- Holds the bearings of one wheel hub on a small robot vehicle. It must fit driven and steered wheels alike.
- Datum: the mounting face, z outward along the wheel's axis, in mm.
- The mounting face has a 50 pilot bore, free to a depth of 4, and four M5 screws on a 70 circle, driven from the wheel's side.
- Two 25 × 47 × 12 bearings lie at z 3 to 15 and 31 to 43. A 30 × 47 × 7 seal follows from z 43.5.
- The hub's flange turns from z 52.6 outward. Room round the carrier: 100 diameter, set by the steering arm beside the mounting face.
- The wheel's middle is at z 62.5. Load 560 N upward, three times that in shocks. A bend adds 100 N outward at the floor, 165 below the axis.
- Hosed down; disinfectant and dung.
- 400 a year.

The wheel overhangs its bearings. With their middles at z 9 and 37, the outer one takes 560 × 53.5 / 28 = 1.07 kN, about 3.2 kN in a shock, and 100 × 165 / 28 = 0.6 kN more in a bend. The body is therefore a closed sleeve, 58 across, with 5.5 mm of wall round the seats.

It is turned from 6061-T6 tube. The seats need a bearing fit, and 400 a year doesn't call for a casting that would be machined in the same places anyway. Both seats are bored to 46.98, a tight fit for the standing outer rings. A 16 mm rib, 42 in bore, separates them and gives each bearing a shoulder. It means two set-ups.

A spigot 3 long centres the carrier in the pilot. It has 0.06 of play, through which hose water would creep in to the inner bearing, so the mounting face is bedded in flange sealant when the carrier is screwed on. The bead runs right round in the 7 mm between the pilot and the screw holes, since these let water in to the face too. On a driven wheel they also run on through the mounting's wall to the reducer's face, from where water would reach the pilot behind the bead, so sealant goes round each hole and under each screw head as well. All of it is laid afresh whenever the carrier has been off. The flange is 86 across and 8 thick, with the screw heads just clear of the sleeve. The sleeve ends at z 51, which holds the whole seal and leaves 1.6 mm to the turning hub.

The part in CadQuery (millimetres):

```python
"""Bearing carrier."""

import cadquery as cq

HOUSING_FIT = 0.02
SERVO_PCD = 70
CLEAR = {3: 3.4, 4: 4.5, 5: 5.5, 6: 6.6, 8: 9, 10: 11}

CARRIER_FLANGE = 8
WHEEL_BEARINGS_Z = (3, 31)
SEAT_R = (47 - HOUSING_FIT) / 2
BEARING_CARRIER = [(SEAT_R, -3), (24.97, -3), (24.97, 0), (43, 0), (43, CARRIER_FLANGE), (29, CARRIER_FLANGE), (29, 51), (SEAT_R, 51),
                   (SEAT_R, WHEEL_BEARINGS_Z[1]), (21, WHEEL_BEARINGS_Z[1]), (21, 15), (SEAT_R, 15)]  # seats for two bearings and a seal

result = (
    cq.Workplane("XZ")
    .polyline(BEARING_CARRIER)
    .close()
    .revolve(360, (0, 0, 0), (0, 1, 0))
    .faces("<Z")
    .edges()
    .chamfer(0.4)
    .faces(">Z")
    .edges()
    .chamfer(0.5)
    .edges(cq.selectors.RadiusNthSelector(-1))
    .chamfer(0.5)
    # the face is bedded in flange sealant, in a ring inside these and round each, and so are the screw heads
    .faces(">Z")
    .workplane(origin=(0, 0, 0))
    .polarArray(SERVO_PCD / 2, 45, 360, 4)
    .hole(CLEAR[5])
)
```
